A drone's camera head tilts between two supports, which one part must carry from the roll motor behind it. The datum is the pitch axis, midway between the supports. Their outer faces are 98 mm apart.

- Left: a 28 mm pitch motor, with four M2.5 threads on a 16 mm circle and a cable bush for an 8 mm hole.
- Right: a bearing pin with one central M2.5 thread.
- Behind: the roll motor's flat face, 49 mm aft, with its axis 4.5 mm left of the datum for balance. It has four M2.5 threads on a 22 mm circle and a cable bush for a 14 mm hole.

Both bushes snap into 2 mm sheet. The tilting head sweeps a 43 mm radius and weighs under 0.2 kg, or 20 N in a 10 g landing. Low mass keeps the motors small. One an aircraft, 100 a year.

The bushes ask for 2 mm sheet, and all three mounting faces are flat, so the yoke is a strip of 5052 cut by laser and bent twice to a U. The inside bends have a 2 mm radius.

The strip is only 12 mm high. It widens to a 32 mm disc at the roll motor and a 28 mm disc at the pitch motor, where the screw circles need it; the right end is simply rounded round its one screw. The back's inner face is 47 mm from the pitch axis, which clears the head's 43 mm sweep and leaves room for low screw heads.

In a hard landing each arm takes 10 N, 47 mm ahead of the back. That twists the back strip with 470 N·mm, and T/(0.3bt²) gives 33 MPa. The roll disc sits 4.5 mm left of the middle, as the balance asks.

The model, in CadQuery:

```python
"""Roll yoke. About the pitch axis, midway between its arms."""

import cadquery as cq

SHEET = 2
CLEAR = {2: 2.4, 2.2: 2.6, 2.5: 2.9, 2.9: 3.4, 3: 3.4, 4: 4.5}  # clearance holes
HEAD_Y = -356
ROLL_FACE = -307
ROLL_ROTOR_PCD, ROLL_BORE = 22, 12  # the large bores pass a lead with its plug
PITCH_STATOR_PCD, PITCH_BORE = 16, 6
BEND_R = 2
YOKE_HALF = 49
YOKE_H = 12
YOKE_HUB = 32
YOKE_BOSS = 28
YOKE_HUB_X = 4.5  # the roll axis lies this far from the yoke's middle, which balances the pitch motor
YOKE_BACK = ROLL_FACE - HEAD_Y  # the yoke's back, from the pitch axis


def motor_holes(plane, pcd, bore):
    """A gimbal motor's four screws and the hole for its cable bush."""
    screws = plane.polarArray(pcd / 2, 45, 360, 4).circle(CLEAR[2.5] / 2).extrude(SHEET)
    return plane.circle(bore / 2 + 1).extrude(SHEET).union(screws)


outer = YOKE_HALF + SHEET

# The bent strip
inside = (
    cq.Workplane("XY")
    .box(2 * YOKE_HALF, YOKE_BACK - SHEET, YOKE_H, centered=(True, False, True))
    .edges("|Z and >Y")
    .fillet(BEND_R)
)
yoke = (
    cq.Workplane("XY")
    .box(2 * outer, YOKE_BACK, YOKE_H, centered=(True, False, True))
    .edges("|Z and >Y")
    .fillet(BEND_R + SHEET)
    .cut(inside)
)

# The roll motor's hub, the pitch motor's boss and the round end of the other arm
hub = cq.Workplane("XZ", origin=(YOKE_HUB_X, YOKE_BACK, 0))
boss = cq.Workplane("YZ", origin=(YOKE_HALF, 0, 0))
pivot = cq.Workplane("YZ", origin=(-outer, 0, 0))
arm_end = (
    pivot.moveTo(0, -YOKE_H / 2)
    .threePointArc((-YOKE_H / 2, 0), (0, YOKE_H / 2))
    .close()
    .extrude(SHEET)
)
yoke = (
    yoke.union(hub.circle(YOKE_HUB / 2).extrude(SHEET))
    .union(boss.circle(YOKE_BOSS / 2).extrude(SHEET))
    .union(arm_end)
)

# Holes
yoke = (
    yoke.cut(motor_holes(hub, ROLL_ROTOR_PCD, ROLL_BORE))
    .cut(motor_holes(boss, PITCH_STATOR_PCD, PITCH_BORE))
    .cut(pivot.circle(CLEAR[2.5] / 2).extrude(SHEET))
)

result = yoke
```
